Two of a toy quadcopter's four rotors turn clockwise, seen from above. This is their propeller.

- Lift: 0.35 N in a hover at about 5,000 rpm. The drive gives 4.7 mN m lasting, 6.5 at most, and up to 6,000 rpm.
- Nearest rotor axis: 147 mm away, with the same size of disc.
- Drive stem, heights from the craft's belly: 4.4 mm across at z 32.95, slightly tapered to its top at z 48.6. From z 43 up it has a flat 1.5 mm from the axis. A 1.4 x 5 mm screw enters its top.
- A motor tower stands 12.8 mm from the axis, 7 mm in radius, up to z 35.
- It will hit walls and furniture, and the customer replaces it with a small screwdriver.
- 400,000 a year.

Large and slow is the efficient way to lift 0.35 N, so the disc takes most of the spacing: 135 mm, which leaves 12 mm to its neighbour.

Polypropylene bends in a crash and springs back. Moulding gives the twisted blade in one shot. It is 22.4 mm wide in plan and pitched at 23° at 20 mm radius, and 12.4 mm wide at 8° at 57 mm, since the outer blade moves faster. Thickness falls from 1.3 mm at the root to 0.8 at the tip.

A sleeve 6.3 mm across reaches down the stem to z 37.1. It keeps the propeller upright while the blades pass more than 6 mm above the motor tower. The socket copies the stem's flat with 0.04 mm of play, so the flat takes the torque and the screw only holds the propeller down. Its head is sunk in the hub. Two small gussets stiffen each blade's root.

The propeller of the two anticlockwise rotors is this one's mirror image and fits the same stem, so the customer can easily mix them up; a wrong one pushes down and tips the craft over at take-off. Each blade therefore has a letter A on its upper face at 15 mm radius, 3 mm high and raised by 0.2 mm. I ask the mirror image's designer for a B of the same size in the same place. The four arms are alike and can't say which letter they take, so the instructions need to show it: A at the front left and rear right, B on the other two.

The model, in build123d:

```python
"""Propeller A."""

import functools
import math
from build123d import *

WALL = 1.0
RIB_DRAFT = math.tan(math.radians(0.6))
CUT, KEEP = Mode.SUBTRACT, Mode.INTERSECT
SMALL_CLEAR = 1.6
STEM_D, STEM_Z, STEM_HIGH_Z, STEM_FLAT, STEM_FLAT_Z = 4.4, 32.95, 48.6, 1.5, 43
PROPELLER_R, SLEEVE_D, SLEEVE_Z, HUB_Z, HUB_RECESS = 67.5, 6.3, 37.1, 53.4, 4.8
HUB_HEAD = [(9.4, 0, 2.4), (0, 5, 5), (-9.4, 0, 2.4), (0, -5, 5)]
HUB_FLAT_D, HUB_FALL = 9.6, 12  # beyond the flat, the head's ends fall away at this angle
BLADE_PLAN = [(0, -3.2, 0), (19.5, -14.6, 5), (PROPELLER_R, -5.5, 4.2), (PROPELLER_R, 3.9, 4.2), (19, 8.5, 30), (0, 3.6, 0)]
BLADE = [(0, 3.6, 52.5, -3.2, 49.6, 1.3), (10, 6.6, 53.1, -9, 46.3, 1.15), (20, 8.5, 52.9, -14.4, 43.2, 1.03), (32, 7.8, 52.1, -12.6, 44.6, 0.93),
         (45, 6.4, 51, -10, 47, 0.85), (57, 5.2, 50.2, -7.8, 48.3, 0.8), (69, 4, 49.7, -5.5, 48.8, 0.8)]
CAMBER = 0.011
# The letter A without its bar, its top toward the blade's tip. It is drawn on propeller B's blade, as an A reads the same when mirrored
LETTER = [(13.5, -3.3, 0), (16.5, -2.25, 0), (16.5, -1.75, 0), (13.5, -0.7, 0), (13.5, -1.2, 0), (15.8, -2, 0), (13.5, -2.8, 0)]
LETTER_BAR = (14.2, 14.7, -2.7, -1.3)
LETTER_LIFT = 0.22  # upward, which makes 0.2 square to the pitched blade


def oblong(x0, x1, y0, y1, r=0):
    return [(x0, y0, r), (x1, y0, r), (x1, y1, r), (x0, y1, r)]


def outline(corners, inset=0, z=0):
    """The sketch through the corners, moved inward by inset, at height z."""
    if sum(a[0] * b[1] - b[0] * a[1] for a, b in zip(corners, corners[1:] + corners[:1])) < 0:
        corners = corners[::-1]
    points, bends = [Vector(x, y, z) for x, y, _ in corners], []
    for k, p in enumerate(points):
        come, go = (p - points[k - 1]).normalized(), (points[(k + 1) % len(points)] - p).normalized()
        turn, middle = math.atan2(come.cross(go).Z, come.dot(go)), Vector(0, 0, 1).cross(come + go).normalized()
        p, side = p + middle * (inset / math.cos(turn / 2)), math.copysign(1, turn)
        r = corners[k][2] and max(corners[k][2] - side * inset, 0.2)
        reach = r * math.tan(abs(turn) / 2)
        bends.append((p - come * reach, p + middle * (side * r * (1 / math.cos(turn / 2) - 1)), p + go * reach, r))
    edges = []
    for before, (a, b, c, r) in zip(bends[-1:] + bends, bends):
        edges += [Edge.make_line(before[2], a)] + ([Edge.make_three_point_arc(a, b, c)] if r else [])
    return Face(Wire(edges))


def tapered(shape, levels, mode=Mode.ADD):
    """Lofts an outline through levels (z, inset): a drafted or bevelled extrusion."""
    sketch = shape if callable(shape) else functools.partial(outline, shape)
    return loft([sketch(inset, z) for z, inset in levels], ruled=True, mode=mode)


def upright(corners, z0, z1, mode=Mode.ADD):
    return extrude(outline(corners, 0, z0), z1 - z0, dir=(0, 0, 1), mode=mode)


def across(corners, x0, x1, mode=Mode.ADD):
    """Extrudes a profile (y, z, radius) along x."""
    return extrude(Plane.YZ * outline(corners, 0, x0), x1 - x0, dir=(1, 0, 0), mode=mode)


def round_part(profile, places=((0, 0),), mode=Mode.ADD):
    """Revolves a profile of (diameter, z) about the vertical through each place."""
    ends = [(0, profile[-1][1], 0), (0, profile[0][1], 0)]
    one = revolve(Plane.XZ * outline([(d / 2, z, 0) for d, z in profile] + ends), Axis.Z, mode=Mode.PRIVATE).solid()
    parts = [one.moved(Location(place)) for place in places]
    if mode != Mode.PRIVATE:
        add(parts, mode=mode)
    return parts


def post(places, d, tip, root, mode=Mode.ADD):
    """A drafted boss or cored hole, d across at its tip."""
    return round_part([(d, tip), (d + 2 * RIB_DRAFT * abs(root - tip), root)], places, mode)


def hole(places, d, z0, z1, mode=CUT):
    return round_part([(d, z0), (d, z1)], places, mode)


def stem_form(play, mode):
    """The stem's tapered outside with its driving flat; with play, the propeller's socket"""
    with BuildPart() as form:
        round_part([(STEM_D + 2 * play, STEM_Z), (STEM_D - 0.3 + 2 * play, STEM_HIGH_Z - 0.3), (STEM_D - 0.9 + 6 * play, STEM_HIGH_Z)])
        tapered(oblong(STEM_FLAT + play, 4, -4, 4), [(STEM_FLAT_Z + 4 * play, 0.06), (STEM_HIGH_Z + 0.4, 0)], CUT)
    add(form.part, mode=mode)


@functools.cache
def under_blade(depth):
    """All below one blade's upper face (depth 0), its middle (0.5) or its lower face (1)."""
    sections = []
    for r, y1, z1, y0, z0, thick in BLADE:
        z = lambda y: z0 + (z1 - z0) * (y - y0) / (y1 - y0) + CAMBER * (y - y0) * (y1 - y) - depth * thick * (1 - 0.25 * ((y + 1) / 14) ** 2)
        a, c = Vector(r, -17, z(-17)), Vector(r, 11, z(11))
        b, d, e = Vector(r, -3, z(-3)) * 2 - (a + c) / 2, Vector(r, 11, 30), Vector(r, -17, 30)
        sections.append(Wire([Edge.make_bezier(a, b, c), Edge.make_line(c, d), Edge.make_line(d, e), Edge.make_line(e, a)]))
    return Solid.make_loft(sections)


@functools.cache
def make_propeller_b():
    """Turns anticlockwise, seen from above."""
    with BuildPart() as head:
        tapered(HUB_HEAD, [(45, -0.1), (HUB_Z - 0.3, 0.05), (HUB_Z + 0.1, 0.45)])
        round_part([(HUB_FLAT_D + 10, 44), (HUB_FLAT_D + 10, HUB_Z - 5 * math.tan(math.radians(HUB_FALL))), (HUB_FLAT_D, HUB_Z)], mode=KEEP)
    with BuildPart() as blade:
        upright(BLADE_PLAN, 35, HUB_Z + 2)
        add(under_blade(0), mode=KEEP)
        add(head.part)
        for x in (3, 4.8):  # gussets at the trailing edge's root
            across([(-2, 46, 0), (-3 - 0.55 * x, 46, 0), (-3 - 0.55 * x, 49 - 0.2 * x, 0), (-2, HUB_Z - 0.8, 0)], x - 0.35, x + 0.35)
        upright(oblong(-12, 0, -12, 12), 30, HUB_Z + 2, CUT)
        add(under_blade(1), mode=CUT)
    with BuildPart() as propeller:
        with PolarLocations(0, 2):
            add(blade.part)
        round_part([(SLEEVE_D - 0.3, SLEEVE_Z), (SLEEVE_D, SLEEVE_Z + 0.3), (SLEEVE_D + 0.3, HUB_Z - 1)])
        stem_form(0.04, CUT)
        hole([(0, 0)], SMALL_CLEAR, STEM_HIGH_Z, HUB_Z)
        post([(0, 0)], HUB_RECESS - 0.1, STEM_HIGH_Z + WALL, HUB_Z, CUT)
    return propeller.part


@functools.cache
def make_propeller_a():
    """Turns clockwise, seen from above."""
    with BuildPart() as letter:  # rooted in the middle of the blade's thickness
        upright(LETTER, 45, HUB_Z)
        upright(oblong(*LETTER_BAR), 45, HUB_Z)
        add(under_blade(0).moved(Location((0, 0, LETTER_LIFT))), mode=KEEP)
        add(under_blade(0.5), mode=CUT)
    with BuildPart() as propeller:
        add(mirror(make_propeller_b(), Plane.XZ, mode=Mode.PRIVATE))
        with PolarLocations(0, 2):
            add(mirror(letter.part, Plane.XZ, mode=Mode.PRIVATE))
    return propeller.part


result = make_propeller_a()
```
